- Cuts oblong holes, 31.5 × 12 mm, in mild steel up to 6.35 mm thick.
- Datum: the upper end of its stem. The cutting face lies at 207.5 mm.
- Head: internal thread M26 × 1.5, down to 30.5 mm. It delivers 170 kN, several hundred times a minute.
- Spring collar: slides on the stem with a 26.3 mm bore, its mouth chamfered 1 mm, and must stop at 103 mm against 2.2 kN.
- Guide: honed bore of 31.75 ± 0.005 mm. Play must be 0.01 to 0.03 mm, with oil kept along the bore.
- Keyway in the guide: 4.79 mm wide, its floor 18.9 mm from the axis. A 4.76 × 12.7 mm dowel at 172 mm runs in it, in line with the oblong's long axis.
- Stripper plate: opening 31.7 × 12.2 mm. Its back face moves between 201 and 182.7 mm.
- At least 1.5 mm will be ground off the face.
- 3,000 a year.

A cutting edge and a shock-loaded stem share one piece, so M2 is hardened to 60 HRC throughout and the stem's notches are kept round. The thread ends in a relief 23.8 mm across with a 2 mm radius, where the stress is 170,000 / 445 = 382 MPa. The shoulder that stops the collar has a 1 mm root radius, which the collar's chamfer clears.

It is turned from bar between centre holes, which also serve for grinding. The body is ground to 31.73 mm, and two shallow ring grooves hold oil.

The point is straight for 25 mm, so on a new punch the plate never reaches the 5 mm blend above it, and grinding the face keeps the hole's shape. A back taper of 0.2° a side, ground on, eases it out of the sheet.

The dowel's hole is 4.74 mm, for a 0.02 mm press fit. Its floor, 10 mm deep, leaves the dowel's end 18.57 mm from the axis, 0.3 mm short of the keyway's floor.

CAD program (FreeCAD, mm):

```python
"""Punch, standing on its head: z = 0 is the stem's end. The key pin and the point's long axis lie along +x."""

import math
import FreeCAD as App
import Part
from FreeCAD import Vector

EDGE = 0.5  # broken edges
GUIDE_L = 113.5
BORE_D = 31.75  # 1-1/4 in
RECESS_DEPTH = 2
PUNCH_L = 207.5  # thick turret standard length
BODY_D = BORE_D - 0.02  # 0.01 to 0.03 of play in the honed bore
STEM_D = 26
THREAD_L = 35
THREAD_CHAMFER = 1.2
NECK_D, NECK_R = 23.8, 2  # round relief in which the thread ends
ROOT_R = 1  # under the shoulder
POINT_L, POINT_W = 31.5, 12  # within the 31.75 circle of a turret die B
STRAIGHT, BLEND_R = 25, 5  # the blend stays clear of the plate even with the spring closed
OIL_GROOVES, OIL_R, OIL_DEPTH = (15, 55), 1, 0.6  # from the shoulder
CENTRE_D, CENTRE_ANGLE = 3, 60  # centre holes
PIN_AT = 172
PIN_HOLE_D, PIN_HOLE_DEPTH = 4.74, 10  # jig-ground for the press fit; its floor sets the pin's height
PIN_SINK_D = 5.5  # leads the pin in
POINT_SUNK = 1  # behind the plate's face
PLATE_PROUD = 1
SPRING_L = 75
COLLAR_T = 2.5
SPIGOT_L = 7
HEAD_H = 19
COLLAR_Z = HEAD_H + SPRING_L
GUIDE_Z = COLLAR_Z + COLLAR_T - RECESS_DEPTH
FACE_Z = GUIDE_Z + GUIDE_L + PLATE_PROUD
STEM_SUNK = FACE_Z - POINT_SUNK - PUNCH_L  # the stem ends just below the striking face
SHOULDER = COLLAR_Z + COLLAR_T + SPIGOT_L - STEM_SUNK
POINT_FROM = PUNCH_L - STRAIGHT - BLEND_R
CENTRE_DEPTH = CENTRE_D / 2 / math.tan(math.radians(CENTRE_ANGLE / 2))

r, stem = BODY_D / 2, STEM_D / 2

# point: a slot-shaped bar that blends into a wide foot
x, y = (POINT_L - POINT_W) / 2, POINT_W / 2
slot = Part.Wire([
    Part.LineSegment(Vector(-x, -y, POINT_FROM), Vector(x, -y, POINT_FROM)).toShape(),
    Part.Arc(Vector(x, -y, POINT_FROM), Vector(x + y, 0, POINT_FROM), Vector(x, y, POINT_FROM)).toShape(),
    Part.LineSegment(Vector(x, y, POINT_FROM), Vector(-x, y, POINT_FROM)).toShape(),
    Part.Arc(Vector(-x, y, POINT_FROM), Vector(-x - y, 0, POINT_FROM), Vector(-x, -y, POINT_FROM)).toShape(),
])
point = Part.makeCylinder(BODY_D, POINT_FROM)
point = point.fuse(Part.Face(slot).extrude(Vector(0, 0, STRAIGHT + BLEND_R))).removeSplitter()
foot = [e for e in point.Edges
        if abs(e.CenterOfMass.z - POINT_FROM) < 1e-4 and e.BoundBox.XLength < POINT_L]
point = point.makeFillet(BLEND_R, foot)

# turned blank
root_start = Vector(stem, 0, SHOULDER - ROOT_R)
root_mid = Vector(stem + ROOT_R * (1 - math.sqrt(0.5)), 0, SHOULDER - ROOT_R * (1 - math.sqrt(0.5)))
root_end = Vector(stem + ROOT_R, 0, SHOULDER)
outline = Part.makePolygon([
    root_end,
    Vector(r - EDGE, 0, SHOULDER),
    Vector(r, 0, SHOULDER + EDGE),
    Vector(r, 0, PUNCH_L),
    Vector(CENTRE_D / 2, 0, PUNCH_L),
    Vector(0, 0, PUNCH_L - CENTRE_DEPTH),
    Vector(0, 0, CENTRE_DEPTH),
    Vector(CENTRE_D / 2, 0, 0),
    Vector(stem - THREAD_CHAMFER, 0, 0),
    Vector(stem, 0, THREAD_CHAMFER),
    root_start,
])
blank = Part.Wire(outline.Edges + [Part.Arc(root_start, root_mid, root_end).toShape()])
punch = Part.Face(blank).revolve(Vector(0, 0, 0), Vector(0, 0, 1), 360)
for z in OIL_GROOVES:
    punch = punch.cut(Part.makeTorus(r + OIL_R - OIL_DEPTH, OIL_R, Vector(0, 0, SHOULDER + z)))
punch = punch.cut(Part.makeTorus(NECK_D / 2 + NECK_R, NECK_R, Vector(0, 0, THREAD_L)))
punch = punch.common(point)

# pin hole with a 90 degree countersink
pin, inward = Vector(r, 0, PIN_AT), Vector(-1, 0, 0)
punch = punch.cut(Part.makeCylinder(PIN_HOLE_D / 2, PIN_HOLE_DEPTH, pin, inward))
punch = punch.cut(Part.makeCone(PIN_SINK_D / 2, 0, PIN_SINK_D / 2, pin, inward))

result = punch
Part.show(result)
```
